At the back of a servo motor an encoder sits in a round cup, which needs a lid that keeps out dust and coolant splash and can be taken off for service many times. The cup's rear face is the datum: its mouth, with a lead-in that is 80.4 mm wide at the face and 1.5 mm long, is 79 mm in bore and 6.5 mm deep, then narrows to 77.8 mm, its outside is 83.5 mm, and four M3 threads lie on an 88 mm circle on the diagonals. The encoder, 37 mm across and on the axis, stands 3.5 mm out of the cup, the lid may reach 15 mm behind the face, and 20,000 are needed a year.

The lid carries no load but must keep its spigot round for the seal, so it is die-cast in A380, with the spigot and its groove turned.

A 78.92 mm spigot, 6 mm long, enters the mouth with 0.08 mm of play. It only has to centre a 2 mm O-ring, which its groove squeezes by about a quarter. The bore inside is 72.5 mm, which leaves about 1.8 mm of wall behind the groove.

The rim is 3 mm thick, follows the cup's outline and has four ears for the M3 screws. An 80 mm dome rises to 10.5 mm. Its roof is 2.2 mm thick and clears the encoder by 4.8 mm.

An O-ring holds a lid fast after the screws are out. Two opposite notches in the rim, 9 mm wide and 1.5 mm high, take a blade, and they end outside the spigot so that the blade can't reach the seal.

The part in CadQuery (millimetres):

```python
"""Rear cover. z runs from the motor's front flange to the rear and y is up; the cup's rear face lies at z = 194.5."""

import math
import cadquery as cq

FLANGE_T = 10
LEAD_IN = 0.5
HOUSING_L = 139
HOUSING_END = FLANGE_T + HOUSING_L
GROOVE_W = 2.7
GROOVE_DEPTH = 1.5
GROOVE_LAND = 1.5
PLATE_T = 5
PLATE_END = HOUSING_END + PLATE_T
CUP_D = 84.5
CUP_END = 194.5
OUTER_DRAFT = 0.7
EAR_CIRCLE, EAR_R, EAR_SPREAD, EAR_BLEND = 88, 3.3, 15, 3
RIM_T, RIM_R, DOME_D, DOME_WALL, DOME_R, COVER_END = 3, 0.4, 80, 2.2, 1.5, 205
PRY_W, PRY_H, PRY_IN, PRY_R = 9, 1.5, 39.8, 1.5  # notches for a blade, at the top and the bottom
MOUTH_D = 79
COVER_SPIGOT_L = 6
COVER_PLAY = 0.08
COVER_BORE = 72.5
EAR_HOLE = 3.4


def tan(degrees):
    return math.tan(math.radians(degrees))


def polar(radius, degrees, center=(0, 0)):
    angle = math.radians(degrees)
    return center[0] + radius * math.cos(angle), center[1] + radius * math.sin(angle)


def ring_of(diameter, count, start=0):
    return [polar(diameter / 2, start + 360 / count * k) for k in range(count)]


EARS = ring_of(EAR_CIRCLE, 4, 45)


def turned(corners):
    """A half section of corners (radius, z), revolved about z."""
    return cq.Workplane("XZ").polyline(corners).close().revolve(360, (0, 0), (0, 1))


def spigot_outline(diameter, root, length, play):
    """From the root to the tip of a spigot with its O-ring groove and lead-in; a negative length points forward."""
    r, way = (diameter - play) / 2, math.copysign(1, length)
    floor, near, far = diameter / 2 - GROOVE_DEPTH, root + way * GROOVE_LAND, root + way * (GROOVE_LAND + GROOVE_W)
    return [(r, root), (r, near), (floor, near), (floor, far), (r, far), (r, root + length - way * LEAD_IN), (r - LEAD_IN, root + length)]


def eared_outline(plane, diameter, ear):
    """A circle with four blended ears on the diagonals."""
    r, slope = diameter / 2, 90 - EAR_SPREAD
    # the blend touches the ear's straight flank and, at the angle foot from the ear's middle, the circle
    reach = EAR_CIRCLE / 2 * math.cos(math.radians(slope)) + ear + EAR_BLEND
    foot = slope - math.degrees(math.acos(reach / (r + EAR_BLEND)))
    center = polar(r + EAR_BLEND, foot)
    side = polar(ear, slope, (EAR_CIRCLE / 2, 0))
    flank = polar(EAR_BLEND, 180 + slope, center)
    middle = polar(EAR_BLEND, 180 + (slope + foot) / 2, center)

    sketch = plane.moveTo(*polar(r, 45 - foot))
    for angle in (45, 135, 225, 315):

        def at(point, hand=1):
            x, y = point
            return polar(math.hypot(x, y), angle + hand * math.degrees(math.atan2(y, x)))

        sketch = (
            sketch.threePointArc(at(middle, -1), at(flank, -1))
            .lineTo(*at(side, -1))
            .threePointArc(at((EAR_CIRCLE / 2 + ear, 0)), at(side))
            .lineTo(*at(flank))
            .threePointArc(at(middle), polar(r, angle + foot))
            .threePointArc(polar(r, angle + 45), polar(r, angle + 90 - foot))
        )
    return sketch.close()


COVER_SPIGOT = spigot_outline(MOUTH_D, CUP_END, -COVER_SPIGOT_L, COVER_PLAY)
RIM_D = CUP_D - 2 * (CUP_END - PLATE_END) * tan(OUTER_DRAFT)


def cover_body():
    tip, rim, bore = CUP_END - COVER_SPIGOT_L, CUP_END + RIM_T, COVER_BORE / 2
    body = (
        eared_outline(cq.Workplane("XY", origin=(0, 0, CUP_END)), RIM_D, EAR_R)
        .extrude(RIM_T, taper=2)
        .faces(">Z")
        .edges()
        .fillet(RIM_R)
    )
    dome = turned([(0, rim), (DOME_D / 2, rim), (DOME_D / 2 - 0.3, COVER_END), (0, COVER_END)])
    dome = dome.faces(">Z").edges("%CIRCLE").fillet(DOME_R)
    spigot = turned([(0, CUP_END), *COVER_SPIGOT, (0, tip)])
    mouth = CUP_END - COVER_SPIGOT_L - 1
    hollow = turned([(0, mouth), (bore, mouth), (bore - 0.6, COVER_END - DOME_WALL), (0, COVER_END - DOME_WALL)])
    hollow = hollow.faces(">Z").edges("%CIRCLE").fillet(1.5)
    return body.union(dome).union(spigot).cut(hollow)


ear_holes = cq.Workplane("XY", origin=(0, 0, CUP_END)).pushPoints(EARS).circle(EAR_HOLE / 2).extrude(RIM_T)

notches = (
    cq.Workplane("XY", origin=(0, 0, CUP_END))
    .pushPoints([(0, PRY_IN + PRY_W / 2), (0, -PRY_IN - PRY_W / 2)])
    .rect(PRY_W, PRY_W)
    .extrude(PRY_H)
    .edges("|Z")
    .fillet(PRY_R)
)

result = cover_body().cut(ear_holes).cut(notches)
```
